This part lies between a steel support head and the four floor panels that meet on it. It locates them and softens footfall. Datum: the head's top, on the axis; x and y are the joint lines.

- Head: 3 mm plate with four diagonal tips, 50.8 mm from the axis, and 3.5 mm holes at (34, 19.5) and (-34, -19.5).
- Each panel has a blind hole at (±26, ±26). Above the panel's underside, four steel flaps leave an 11 mm opening at 3 to 4 mm; a 12 mm bore runs from 7 to 17 mm.
- Side gaps between panels are 4 mm at the underside and 3.4 mm at 5 mm up.
- A panel lifted straight must come free; one shoved 1 mm aside as it rises must be caught by a flap.
- Stays on the head when panels are lifted, and goes on without tools.
- Carries 3.5 kN on one corner and drains static charge.
- 400,000 a year.

One moulding can locate, cushion and clip, so I use polypropylene, carbon-filled to conduct. The body is a 2 mm cross with an arm under each panel corner.

Each arm carries a stud 16 mm high. Its 10 mm head passes the 11 mm opening with 0.5 mm all round. Below the head the neck narrows to 6.7 mm, under a nearly square shoulder, so a flap shoved 1 mm aside reaches up to 0.5 mm beneath it. The top is tapered, to lead the panel on. The studs are cored from below to keep the walls thin. Their undercut needs split cones in the mould.

Four ribs stand in the joints, 5 mm high and 2.3 mm thick at the root, with sloping sides that shed a misplaced panel.

Four hooks, 7.5 mm wide, catch the head's tips by 0.5 mm. Each hangs on a thin bar beside a slot, and the bar twists as the hook snaps over. Two 3 mm pegs fix the gasket's angle.

CAD program (CadQuery, mm):

```python
"""Gasket. Cross with four studs and joint ribs above, four hooks and two pegs below."""

from math import radians, tan
import cadquery as cq

SIDE_SLOPE = 4                          # degrees of taper on the pegs
STUD_AT = 26                            # from both joint lines
GASKET_T, GASKET_W, GASKET_HUB, GASKET_BORE = 2, 82, 48, 21
NOTCH_W, GASKET_R, GASKET_TIP = 27, 1.5, 52
STUD_D, STUD_NECK, STUD_TOP, STUD_H = 10, 6.5, 4, 16
STUD_NECK_Z, STUD_RIM_Z = 10.5, (10.7, 12)  # a nearly square shoulder for the flaps, under a steep lead-in
STUD_FOOT, STUD_ROOT_R, STUD_RIM_R = 13, 0.5, 3.5
STUD_CORE = (6, 2.4, 15)                # root, tip, depth
RIB_T, RIB_H, RIB_SLOPE = 2.3, 5, 10    # a ridge, off which a panel slides to its seat
HOOK_W, HOOK_T, HOOK_L = 7.5, 1, 7
HOOK_SLOT_L, HOOK_SLOT_W = 11, 2        # the slot runs past the hook, which hangs on a bar that twists
HOOK_CATCH, HOOK_PLAY, HOOK_LAND, DRAFT = 0.5, 0.2, 0.5, 0.7
SHUT_OFF = 3                            # degrees on the hook's sides, where the mould's halves meet
PEG_D, PEG_L, PEG_AT = 3, 3.5, (34, 19.5)
HEAD_T = 3
HEAD_TIP = GASKET_TIP - HOOK_T - HOOK_PLAY

leg = GASKET_TIP - HOOK_T
barb, catch_z, lean = HEAD_TIP - HOOK_CATCH, -HEAD_T - HOOK_PLAY, tan(radians(DRAFT))

profile = cq.Sketch().polygon([
    (0, -GASKET_T), (STUD_FOOT / 2, -GASKET_T), (STUD_FOOT / 2, 0), (STUD_D / 2, 0), (STUD_NECK / 2, STUD_NECK_Z),
    *[(STUD_D / 2, z) for z in STUD_RIM_Z], (STUD_TOP / 2, STUD_H), (0, STUD_H), (0, -GASKET_T),
])
for x, z, r in (
    (STUD_D / 2, STUD_RIM_Z[1], STUD_RIM_R),
    (STUD_TOP / 2, STUD_H, GASKET_R),
    (STUD_D / 2, 0, STUD_ROOT_R),
    (STUD_NECK / 2, STUD_NECK_Z, STUD_ROOT_R),
):
    profile = profile.reset().vertices(cq.selectors.NearestToPointSelector((x, z, 0))).fillet(r)
stud = cq.Workplane("XZ").placeSketch(profile.reset()).revolve(360, (0, 0, 0), (0, 1, 0))

hook_foot = HOOK_W / 2 - HOOK_L * tan(radians(SHUT_OFF))
hook = (
    cq.Workplane("XZ")
    .polyline([(leg, 0), (leg + catch_z * lean, catch_z), (barb, catch_z), (barb, catch_z - HOOK_LAND),
               (leg, -HOOK_L), (GASKET_TIP - HOOK_L * lean, -HOOK_L), (GASKET_TIP, 0)])
    .close()
    .extrude(HOOK_W / 2, both=True)
    .intersect(
        cq.Workplane("YZ")
        .polyline([(-HOOK_W / 2, 0), (-hook_foot, -HOOK_L), (hook_foot, -HOOK_L), (HOOK_W / 2, 0)])
        .close()
        .extrude(GASKET_W)
    )
)

cross = (
    cq.Workplane("XY")
    .rect(GASKET_W, GASKET_W)
    .extrude(GASKET_T)
    .intersect(
        cq.Workplane("XY")
        .transformed(rotate=(0, 0, 45))
        .rect(2 * GASKET_TIP, 2 * GASKET_TIP)
        .extrude(GASKET_T)
    )
    .cut(
        cq.Workplane("XY")
        .polarArray(GASKET_W / 2, 0, 360, 4)
        .rect(GASKET_W - GASKET_HUB, NOTCH_W)
        .extrude(GASKET_T)
    )
    .edges("|Z")
    .fillet(GASKET_R)
    .cut(cq.Workplane("XY").circle(GASKET_BORE / 2).extrude(GASKET_T))
    .cut(
        cq.Workplane("XY")
        .polarArray(leg - HOOK_SLOT_W / 2, 45, 360, 4)
        .slot2D(HOOK_SLOT_L, HOOK_SLOT_W, 90)
        .extrude(GASKET_T)
    )
)

ribs = (
    cq.Workplane("XY", origin=(0, 0, GASKET_T))
    .polarArray((GASKET_BORE + GASKET_HUB) / 4, 0, 360, 4)
    .rect((GASKET_HUB - GASKET_BORE) / 2, RIB_T)
    .extrude(RIB_H, taper=RIB_SLOPE)
)
studs = (
    cq.Workplane("XY", origin=(0, 0, GASKET_T))
    .rarray(2 * STUD_AT, 2 * STUD_AT, 2, 2)
    .eachpoint(lambda loc: stud.val().moved(loc), True)
)
core = cq.Solid.makeCone(STUD_CORE[0] / 2, STUD_CORE[1] / 2, STUD_CORE[2])
cores = (
    cq.Workplane("XY")
    .rarray(2 * STUD_AT, 2 * STUD_AT, 2, 2)
    .eachpoint(lambda loc: core.moved(loc), True)
)
gasket = cross.union(ribs).union(studs).cut(cores)

for angle in (45, 135, 225, 315):
    gasket = gasket.union(hook.rotate((0, 0, 0), (0, 0, 1), angle))

peg = cq.Solid.makeCone(
    PEG_D / 2, PEG_D / 2 - PEG_L * tan(radians(SIDE_SLOPE)), PEG_L,
    cq.Vector(0, 0, 0), cq.Vector(0, 0, -1),
)
pegs = (
    cq.Workplane("XY")
    .pushPoints([PEG_AT, (-PEG_AT[0], -PEG_AT[1])])
    .eachpoint(lambda loc: peg.moved(loc), True)
)
gasket = gasket.union(pegs)

result = gasket
```
